One part at our mower's tail must stop the machine when someone presses it, and also when someone lifts the mower by it.

Datum: its hinge axis, on the centreline. The console has lugs about 3.2 mm thick for 5 mm pins: hinge lugs 30.8 mm to each side, and lugs 43.5 mm to each side whose slots, 44 mm back and 1.5 up, limit the swing to 6° either way. The console's top lies 9 mm down, reaches 47 mm to each side and ends 66 mm back; behind that, 34 mm down is free. A wall of the console rises 32 mm ahead of the hinge. A lid starts 15 mm up, over the front.

Two springs of 10 mm, 8.9 N/mm, stand on the console 20 mm ahead of and behind the hinge, 17.5 mm long when fitted. A sensor turret stands 56 mm back. It reads a 6 x 3 mm magnet, 6.5 mm to its left and 3 up, and trips at 4.2° either way. The shell leaves 56 mm to each side.

Carrying load: 120 N up, 90 mm back. Outdoors, 5,000 a year.

Sun and a warning colour suggest red ASA, injection moulded as a hollow cap with 3 mm walls.

The cap is about 108 mm wide and 83 long, so a hand finds it at once. It hinges on a tongue that reaches forward under the lid, which puts the whole face behind the hinge: a press anywhere on it turns it the same way. The springs push up on both sides of the hinge and hold it midway. At 4.2° each has moved 1.5 mm, so the rear edge needs about 2 × 8.9 × 1.5 × 20 / 90 = 6 N. Close to the hinge it takes far more.

When the mower is carried, the rear pins stop in their slots with 120 × 90 / 44 = 245 N. Each of those pins is held in a lug and the outer wall, on both sides of the console's lug, so it isn't bent as a cantilever.

A notch 4 mm deep under the rear edge takes the fingers. The magnet sits in a ribbed pocket beside the turret.

The part in FreeCAD (millimetres):

```python
"""Stop handle. x forward, y to the left, z up; the hinge axis lies at x = -36, z = 215."""

import math
import FreeCAD as App
import Part
from FreeCAD import Vector

WALL = 3.0
CORNER = WALL / 2
HANDLE_SPRING = (1.2, 10, 3, 20, 17.5)
LUG_W = 3.6
BASE_TOP = 206
HANDLE = [(-46, 190, 0), (-48, 241, 9), (-120, 234.5, 15), (-131, 190, 0)]
HANDLE_Y, HANDLE_Z, FINGER_NOTCH = 54, 198, (34, 4)
HANDLE_HINGE = (-36, 215)
HANDLE_STOP = (-80, 216.5)
HANDLE_SPRINGS = (-16, -56)
TONGUE, HANDLE_SILL, SPRING_SEAT = (-58, -6, -36, 36), 209.6, BASE_TOP + HANDLE_SPRING[4]
HANDLE_PIN = (5, 16)
HINGE_LUG_Y = 30.8
STOP_LUG_Y = 43.5
HANDLE_MAGNET = (-92, 6.5, 218)


def tan(degrees):
    return math.tan(math.radians(degrees))


def oblong(x0, x1, y0, y1, radius=0):
    return [(x0, y0, radius), (x1, y0, radius), (x1, y1, radius), (x0, y1, radius)]


def outline(points, z=0, grow=0):
    """A closed wire through corners (x, y) or (x, y, radius), moved outward by grow."""
    spots = [Vector(p[0], p[1], z) for p in points]
    hand = math.copysign(1, sum(a.cross(b).z for a, b in zip(spots, spots[1:] + spots[:1])))
    corners = []
    for k, spot in enumerate(spots):
        come, go = (spot - spots[k - 1]).normalize(), (spots[(k + 1) % len(spots)] - spot).normalize()
        turn = math.atan2(come.cross(go).z, come.dot(go))
        out = Vector(come.y + go.y, -come.x - go.x, 0).normalize() * hand
        spot = spot + out * (grow / math.cos(turn / 2))
        radius = points[k][2] if len(points[k]) > 2 else 0
        if radius:
            convex = math.copysign(1, turn * hand)
            radius = max(radius + convex * grow, 0.25)
            reach = radius * abs(math.tan(turn / 2))
            corners.append((spot - come * reach, spot - out * (convex * radius * (1 / math.cos(turn / 2) - 1)), spot + go * reach))
        else:
            corners.append((spot,))
    edges = []
    for corner, following in zip(corners, corners[1:] + corners[:1]):
        if len(corner) > 1:
            edges.append(Part.Arc(*corner).toShape())
        if (corner[-1] - following[0]).Length > 1e-6:
            edges.append(Part.LineSegment(corner[-1], following[0]).toShape())
    return Part.Wire(edges)


def prism(points, z0, z1, draft=0, grow=0):
    """An outline drawn from z0 to z1; with draft it narrows on the way."""
    if not draft:
        return Part.Face(outline(points, z0, grow)).extrude(Vector(0, 0, z1 - z0))
    return stack(points, [(z0, grow), (z1, grow - abs(z1 - z0) * tan(draft))])


def stack(points, levels):
    """One outline at several levels (z, grow), with straight flanks between them."""
    return Part.makeLoft([outline(points, z, grow) for z, grow in levels], True, True)


def across(points, y0, y1, draft=0, grow=0):
    """An outline in x and z, drawn from y0 to y1."""
    return prism(points, -y0, -y1, draft, grow).rotated(Vector(0, 0, 0), Vector(1, 0, 0), 90)


def peg(x, y, d, z0, z1, draft=0):
    """An upright round of diameter d at z0; with draft it narrows toward z1."""
    base, way, height = Vector(x, y, z0), Vector(0, 0, math.copysign(1, z1 - z0)), abs(z1 - z0)
    return Part.makeCone(d / 2, d / 2 - height * tan(draft), height, base, way) if draft else Part.makeCylinder(d / 2, height, base, way)


def cross_peg(x, z, d, y0, y1, draft=0):
    return peg(x, z, d, -y0, -y1, draft).rotated(Vector(0, 0, 0), Vector(1, 0, 0), 90)


def rib(a, b, thickness, z0, z1, draft=0.6):
    """A wall from a to b that is as thick as given at z0 and thins toward z1."""
    a, b = Vector(a[0], a[1], 0), Vector(b[0], b[1], 0)
    side = Vector(a.y - b.y, b.x - a.x, 0).normalize() * (thickness / 2)
    return prism([(p.x, p.y) for p in (a - side, b - side, b + side, a + side)], z0, z1, draft)


def crowned(solid, radius=CORNER):
    """A block or a room with the edges of its top rounded."""
    top = max(e.CenterOfMass.z for e in solid.Edges)
    return solid.makeFillet(radius, [e for e in solid.Edges if e.CenterOfMass.z > top - 0.001])


def rooted(whole, parts, radius=CORNER, where=lambda middle: True):
    """A union or a cut of parts, with the edges rounded along which they meet."""
    old = Part.Compound([e for part in parts for e in part.Edges])
    seams = []
    for e in whole.Edges:
        middle = e.valueAt((e.FirstParameter + e.LastParameter) / 2)
        if where(middle) and Part.Vertex(middle).distToShape(old)[0] > 0.001:
            seams.append(e)
    return whole.makeFillet(radius, seams)


def lug(x, z, y, foot, radius=7):
    """An eye for a pin, on a plate that widens toward its foot."""
    way = math.copysign(1, z - foot)
    side = across([(x - radius - 5, foot), (x - radius + 0.6, z + way * radius, radius - 1), (x + radius - 0.6, z + way * radius, radius - 1), (x + radius + 5, foot)], y - 4, y + 4)
    return side.common(rib((x - 30, y), (x + 30, y), LUG_W + 2 * abs(z - foot) * tan(0.55) - 0.4, foot, z + way * 10, 0.55))


def handle_body(wall=0):
    block = across(HANDLE, -70, 70, grow=-wall).common(prism(oblong(-160, -20, -HANDLE_Y, HANDLE_Y), HANDLE_Z - wall, 250, 2.5, grow=-wall))
    return block.makeFillet(6 - wall, [e for e in block.Edges if abs(e.CenterOfMass.y) > 40 and e.CenterOfMass.z > HANDLE_Z + 1])


def handle_tongue(wall=0):
    """The tongue under the lid, or the room in it."""
    return prism(oblong(*TONGUE, 5), HANDLE_SILL - wall, SPRING_SEAT + WALL - wall, 1, grow=-wall)


def under_handle():
    """The front of the handle stands clear of the console, and its rear edge has a notch for the fingers."""
    half, depth = FINGER_NOTCH
    return [prism(oblong(-62, 10, -49, 49), HANDLE_Z - 1, HANDLE_SILL, 3), prism(oblong(-150, -112, -half - 3, half + 3), HANDLE_Z - 1, HANDLE_Z + depth, 30)]


(x, z), (stop_x, stop_z), (u, v, w), (front, rear) = HANDLE_HINGE, HANDLE_STOP, HANDLE_MAGNET, HANDLE_SPRINGS
cheek = HINGE_LUG_Y - 3.8

block, tongue = handle_body(), handle_tongue()
handle = rooted(block.fuse(tongue), (block, tongue), where=lambda p: p.z > HANDLE_SILL + 1)

room, webs = handle_body(WALL), [rib((-130, y), (-46, y), 2.2, 245, SPRING_SEAT + 2) for y in (cheek, -cheek)]
room = rooted(room.cut(webs), (room, *webs), 1.1)
inside = [rib((-62, y), (TONGUE[1], y), 3.5, 245, HANDLE_SILL, 0.55) for y in (cheek, -cheek)]  # each pin lies in a cheek and a wall
inside += [lug(stop_x, stop_z, side * (STOP_LUG_Y - 4.2), 241, 4.9) for side in (1, -1)]
inside += [peg(rear, 0, 7.4, 245, SPRING_SEAT - 4, 0.6), peg(front, 0, 7, SPRING_SEAT + 1, SPRING_SEAT - 4, 2), *(rib((rear - a, -b), (rear + a, b), 2.4, 245, SPRING_SEAT) for a, b in ((6.5, 0), (0, 6.5)))]
inside += [rib((u - 5.2, v + 4), (u + 5.2, v + 4), 2.7, 245, w - 4), *(rib((u + a, v - 0.3), (u + a, v + 4), 2.5, 245, w - 3 if a else w + 2) for a in (-3.9, 0, 3.9))]
room = room.fuse(crowned(handle_tongue(WALL))).removeSplitter()
handle = handle.cut(room.cut(inside).removeSplitter())

handle = handle.cut(under_handle()).removeSplitter()
handle = handle.cut([cross_peg(x, z, HANDLE_PIN[0] + 0.2, -40, 40), cross_peg(stop_x, stop_z, HANDLE_PIN[0] - 0.05, -60, 60), *(peg(a, 0, 3.6, 200, top, 0.6) for a, top in ((rear, 236), (front, SPRING_SEAT)))])
handle = handle.cut(across([(u - 3.05, 200), (u - 3.05, w + 3.05, 3), (u + 3.05, w + 3.05, 3), (u + 3.05, 200)], v - 1, v + 3))  # the magnet's seat

result = handle.removeSplitter()
Part.show(result)
```
